- Carries a dome camera low on the front of a patrol robot, facing up and forward at people, and covers its cable.
- Datum: the body's front skin on the centre line, at its lower edge. The skin is upright for 65 mm, then leans back 30 degrees.
- Holes in the skin, 31 mm up: two of 4.5 mm at 52 mm either side, reached from inside, for 4.2 x 13 tapping screws through the 1.9 mm skin, and one of 16 mm in the middle, with a rubber grommet 20 mm across and 1.5 proud.
- Camera: flat base 62 mm across, glued down, with a stem 22 mm across and 10 long, and a 3 mm cable. It has a microphone that must hear speech.
- Nothing may hang below the skin's edge, or reach the bumper's face, 82 mm ahead.
- Indoors; knocks from bags and feet.
- 60 a year.

The camera needs a sloping seat on a skin that itself bends, and a cable path inside. At 60 a year I print this in PA12 powder and paint it: the facets, pocket and cable way cost no tool.

The body is a wedge 180 mm wide and 91 high that stands out 39 mm, about half of the room before the bumper. Its top slopes 34 degrees down to the front and is about 65 mm long, just enough for the 62 mm base. A 22.3 mm hole, 12 deep, takes the stem. The rear of its floor breaks through the wedge's back in a slit about 16 mm wide and 4 high, which the skin closes; the stem itself ends 0.4 mm short of the skin.

From there an 11 mm cable way drops into a pocket, 64 x 34 and 28 deep, that also clears the grommet. Three slots, 3.5 mm wide, open the pocket to the front to let sound in. Elsewhere the wedge stays solid, which suits knocks and leaves room for 13 mm deep pilot holes for the two screws from inside. Its back is cut to the skin's profile, and the outer edges above its foot have a 3 mm radius.

CAD program (FreeCAD, mm):

```python
"""Chin, in the robot's coordinates: x runs forward, y to the left and z up from the floor. The brief's datum lies at x = 533, y = 0, z = 487."""

import FreeCAD as App
import Part
from FreeCAD import Vector

SHELL_Z = 487
FACE_Y = 235
PROFILE = [(533, SHELL_Z), (533, 552), (236, 1067), (208, 1096), (-125, 1153), (-188, 1123), (-533, 547), (-533, SHELL_Z)]
CHIN = [(541, 90), (572, 27)]
CHIN_TOP = 541
CHIN_RIDGE = (36, 578)
CHIN_R = 3
AHEAD = Vector(1, 0, 0)
LEFT = Vector(0, 1, 0)
SIDES = (1, -1)


def seat(point, out):
    return App.Placement(point, App.Rotation(LEFT, out.cross(LEFT), out, "ZXY"))


def shift(x, y=0, z=0):
    return App.Placement(Vector(x, y, z), App.Rotation())


def both_ways(half):
    """A closed outline from its half on +y."""
    return half + [(x, -y) for x, y in reversed(half) if y]


def on_slope(low, high, z):
    """The seat at height z in the middle of a front face; x runs across, y up the slope."""
    a, b = Vector(low[0], 0, low[1]), Vector(high[0], 0, high[1])
    return seat(a + (b - a) * ((z - a.z) / (b.z - a.z)), LEFT.cross(b - a))


CHIN_SEAT = seat(Vector(PROFILE[0][0], 0, (SHELL_Z + CHIN_TOP) / 2 + 4), AHEAD)
CHIN_SCREWS = [CHIN_SEAT * shift(x) for x in (52, -52)]
CHIN_RIDGE_X = on_slope(PROFILE[1], PROFILE[2], CHIN_RIDGE[1]).Base.x
DOME = on_slope((CHIN[1][0], CHIN_TOP), (CHIN_RIDGE_X, CHIN_RIDGE[1]), (CHIN_TOP + CHIN_RIDGE[1]) / 2)


def pad(points, direction):
    """A closed outline, extruded."""
    return Part.Face(Part.makePolygon(points + points[:1])).extrude(direction)


def slab(place, size, depth, radius=0):
    shape = Part.makeBox(size[0], size[1], depth, Vector(-size[0] / 2, -size[1] / 2, 0))
    if radius:
        shape = shape.makeFillet(radius, [e for e in shape.Edges if e.BoundBox.ZLength > depth / 2])
    shape.Placement = place
    return shape


def boss(place, d, height):
    """A cylinder on a seat; a negative height goes into it."""
    shape = Part.makeCylinder(d / 2, abs(height), Vector(0, 0, min(height, 0)))
    shape.Placement = place
    return shape


(root_x, root_y), (tip_x, tip_y) = CHIN
skin_x = PROFILE[0][0]

footprint = both_ways([(tip_x, tip_y), (root_x, root_y), (skin_x - 20, root_y)])
chin = pad([Vector(x, y, SHELL_Z) for x, y in footprint], Vector(0, 0, CHIN_RIDGE[1] - SHELL_Z))
chin = chin.cut(slab(DOME, (400, 400), 100))
for s in SIDES:
    corner = Vector(root_x, s * root_y, CHIN_TOP)
    ridge = Vector(CHIN_RIDGE_X, s * CHIN_RIDGE[0], CHIN_RIDGE[1])
    tip = Vector(tip_x, s * tip_y, CHIN_TOP)
    chin = chin.cut(slab(seat(corner, (corner - tip).cross(ridge - tip) * s), (400, 400), 100))
chin = chin.removeSplitter()
chin = chin.makeFillet(CHIN_R, [e for e in chin.Edges if e.BoundBox.XMax > skin_x + 0.01 and e.CenterOfMass.z > SHELL_Z + CHIN_R])

chin = chin.cut(pad([Vector(x, FACE_Y, z) for x, z in PROFILE], Vector(0, -2 * FACE_Y, 0)))
chin = chin.cut(slab(CHIN_SEAT, (64, 34), 28, 6))
chin = chin.cut(boss(DOME, 22.3, -12))
chin = chin.cut(boss(shift(skin_x + 7, 0, CHIN_TOP + 12), 11, -24))  # cable way
for y in (-14, 0, 14):  # microphone slots
    chin = chin.cut(slab(CHIN_SEAT * shift(y, -2), (3.5, 36), 45, 1.5))
for place in CHIN_SCREWS:
    chin = chin.cut(boss(place, 3.2, 13))

result = chin.removeSplitter()
Part.show(result)
```
